- Cross member of a lift platform that carries packs of boards.
- Between: two long side beams, 60 mm wide and 80 mm high, with their inner faces 1140 mm apart. A thin deck plate lies on top of beams and cross members alike.
- Under one of the five, lugs for the scissor arms' pins are welded on, centred 515.6 mm either side of the middle.
- Load: 11.2 kN upward at each pair of lugs, with a full pack and the lift at its lowest.
- Space below is needed for the folded arms, so this part may not reach below the side beams.
- Needed: 600 a year.

The deck asks for a flush top and the arms for a flush underside, so the tie is as high as the side beams, 80 mm. The simplest answer is the beams' own stock, 60 x 80 x 5 mm hollow section in S235, standing on its narrow side. That means one bar size to buy for the whole frame.

The tie with the lugs sets the strength. Each pair pushes 54 mm from the side beam, so the moment is 11.2 kN x 54 mm = 0.61 kN m. Over the round-cornered section's 25.8 cm³ that is 24 N/mm², about a tenth of S235's yield strength. The other four only keep the beams apart and the deck flat, but a lighter tube for them would save little and add a second part to mix up.

It is sawn square to 1140 mm, without holes, welded all round at both ends and painted with the platform.

The model, in CadQuery:

```python
"""Platform tie."""

import cadquery as cq

LIFT_Y = 630
PLATFORM_TUBE = (60, 80, 5)


def box_tube(size, length):
    """A length of hollow section, centred on the origin."""
    w, h, wall = size
    bore = (
        cq.Workplane("XY")
        .box(w - 2 * wall, length, h - 2 * wall)
        .edges("|Y")
        .fillet(wall)
    )
    return (
        cq.Workplane("XY")
        .box(w, length, h)
        .edges("|Y")
        .fillet(2 * wall)
        .cut(bore)
    )


result = box_tube(PLATFORM_TUBE, 2 * (LIFT_Y - PLATFORM_TUBE[0]))
```
